At each end of a delivery robot's base, two struts tie the floor plate to the deck 147 mm above it. Taking the floor's top as zero and the inside of the outer cover as the front, each strut takes M4 screws from below and from above, 13.5 mm behind the cover. It holds the cover's two M4 screws at 25 and 75 mm, an M18 sonar at 126 mm, and, at the rear, an insulating contact block by M4 screws at 53 and 97 mm. Docking presses on that block with 115 N, shared by two struts. A battery 140 mm wide must slide out between a pair whose centres are 182 mm apart. One design serves all four places: 800 a year, indoors.

Floor, deck and cover are screwed on from outside, where nobody can hold a nut behind them, so the strut has to carry its own threads. I fold it from 2 mm DC01 as a channel: an upright 30 mm wide and 147 mm high, with a 22 mm leg at top and bottom. Clinch nuts in the legs and the upright take these M4 screws.

At 30 mm wide, two struts leave 152 mm for the 140 mm battery. Half the docking force, 58 N, bends the upright with about 1.5 N m. Across a nut's 5.4 mm hole that gives some 90 MPa, which mild steel bears.

The sonar sits in an 18.4 mm hole near the top, where the bending moment is smaller. The contact block's holes are in all four pieces, so there is only one blank to cut and no left or right. Zinc plating is enough indoors.

CAD program (CadQuery, mm):

```python
"""End strut. Ties bottom plate and deck together, and carries a sonar, the skirt's nuts and the charging block; x = 0 is the skirt's inside."""

import cadquery as cq

DECK_TOP = 192
PLATE_Z, PLATE_T = 36, 4  # bottom plate
DECK_T = 5
BAY_Z, DECK_Z = PLATE_Z + PLATE_T, DECK_TOP - DECK_T  # floor and ceiling of the equipment bay
PILLAR_L = DECK_Z - BAY_Z
STRUT_Y, STRUT_W, STRUT_T, STRUT_REACH, STRUT_HOLE = 91, 30, 2, 22, 13.5  # between the ends of bottom plate and deck
SKIRT_SCREW_Z = (65, 115)  # screws of the skirt, the outer cover; all names in _Z are heights above the ground
SONAR_Z = 166
SONAR_D = 18
CHARGE_Z = 115
CHARGE_SCREWS = (2 * STRUT_Y, 44)
CLEAR = {3: 3.4, 4: 4.5, 5: 5.5, 6: 6.6, 8: 9}
CLINCH = {3: (4.2, 6.3, 1.5), 4: (5.4, 7.9, 2), 5: (6.4, 8.7, 2), 6: (8.7, 11, 4), 8: (10.5, 12.7, 5.5)}  # hole, body, high


def block(z, reach, height, r):
    """A block as wide as the strut, from its open side inwards, with the radius r on the two edges at the bends."""
    return (
        cq.Workplane("XY", origin=(-STRUT_REACH, 0, z))
        .box(reach, STRUT_W, height, centered=(False, True, False))
        .edges("|Y and >X")
        .fillet(r)
    )


t = STRUT_T
holes = ((SONAR_D + 0.4, [SONAR_Z]), (CLINCH[4][0], SKIRT_SCREW_Z), (CLEAR[4], [CHARGE_Z + side * CHARGE_SCREWS[1] / 2 for side in (-1, 1)]))

strut = block(0, STRUT_REACH, PILLAR_L, 2 * t).cut(block(t, STRUT_REACH - t, PILLAR_L - 2 * t, t))
strut = strut.cut(cq.Workplane("XY").center(-STRUT_HOLE, 0).circle(CLINCH[4][0] / 2).extrude(PILLAR_L))
for d, levels in holes:
    strut = strut.cut(cq.Workplane("YZ").pushPoints([(0, z - BAY_Z) for z in levels]).circle(d / 2).extrude(-t))

result = strut
```
